A pair of shears closes against a soft bead on one of its rings. Your part is the metal core that carries the bead and fixes it to the ring.

Measure from the flat seat on the ring's outside. Below it the hole is 2.8 mm wide for 0.9 mm, then threaded M2.5 x 0.45 to a depth of 2.8 mm, where it opens into the finger's space; stay out of that. Above it the bead is a 5.2 mm ball centred 2.0 mm up, cut off 0.2 mm above the seat. It will be moulded round your part, and the mould needs a smooth place to close on.

A hard squeeze presses the bead with 98 N, about 20 degrees off the stem's axis. The bead is also the only grip for screwing the stem in and out, so it must neither spin nor pull off. Salon wetness; 20,000 a year.

The stem needs a thread at one end and a good hold on soft plastic at the other. Both can be rolled on a cold-headed blank, which wastes almost no metal on so small a part. Stainless 304 heads well and resists water. It needs no hardening: about 92 N along the axis and 34 N across it, on the narrow ring of seat round the 2.8 mm mouth, give only some 100 MPa.

The head is 3.2 mm across and 2.9 mm high, which leaves 1.7 mm of bead above it. Its lowest 0.6 mm is a plain collar that seats on the flat and gives the mould a smooth place to close. Above that, 18 knurl grooves 0.15 mm deep let the bead turn the stem, and a waist of 2.6 mm diameter, 0.5 mm wide, keeps the bead from pulling off.

Under the collar the stem is plain for 0.9 mm, then threaded. It ends 2.8 mm down, flush with the finger's opening.

CAD program (CadQuery, mm):

```python
"""Bumper stem."""

import cadquery as cq

STUD_M = 2.5
STUD_L = 2.8
COLLAR_D = 3.2
RUN_OUT = 0.9
STEM_SHANK_D, STEM_COLLAR_H, STEM_HEAD_H = 2.2, 0.6, 2.9  # the bead's mould shuts on the plain collar
STEM_GROOVE_D, STEM_GROOVE_W, RIBS, RIB_DEEP = 2.6, 0.5, 18, 0.15  # the groove holds the bead on, and the knurl lets it turn the stem
CHAMFER = 0.3  # on the points of threads
STEM_GROOVE_AT = (STEM_COLLAR_H + STEM_HEAD_H) / 2

stem = (
    cq.Workplane("XY")
    .workplane(offset=-STUD_L)
    .circle(STUD_M / 2)
    .extrude(STUD_L - RUN_OUT)
    .faces("<Z")
    .edges()
    .chamfer(CHAMFER)
    .faces(">Z")
    .workplane()
    .circle(STEM_SHANK_D / 2)
    .extrude(RUN_OUT)
    .faces(">Z")
    .workplane()
    .circle(COLLAR_D / 2)
    .extrude(STEM_HEAD_H)
)

knurl = (
    cq.Workplane("XY")
    .workplane(offset=STEM_COLLAR_H)
    .polarArray(COLLAR_D / 2, 0, 360, RIBS)
    .polygon(4, 2 * RIB_DEEP)
    .extrude(STEM_HEAD_H)
)

groove = (
    cq.Workplane("XY")
    .workplane(offset=STEM_GROOVE_AT)
    .circle(COLLAR_D)
    .circle(STEM_GROOVE_D / 2)
    .extrude(STEM_GROOVE_W / 2, both=True)
)

result = stem.cut(knurl).cut(groove)
```
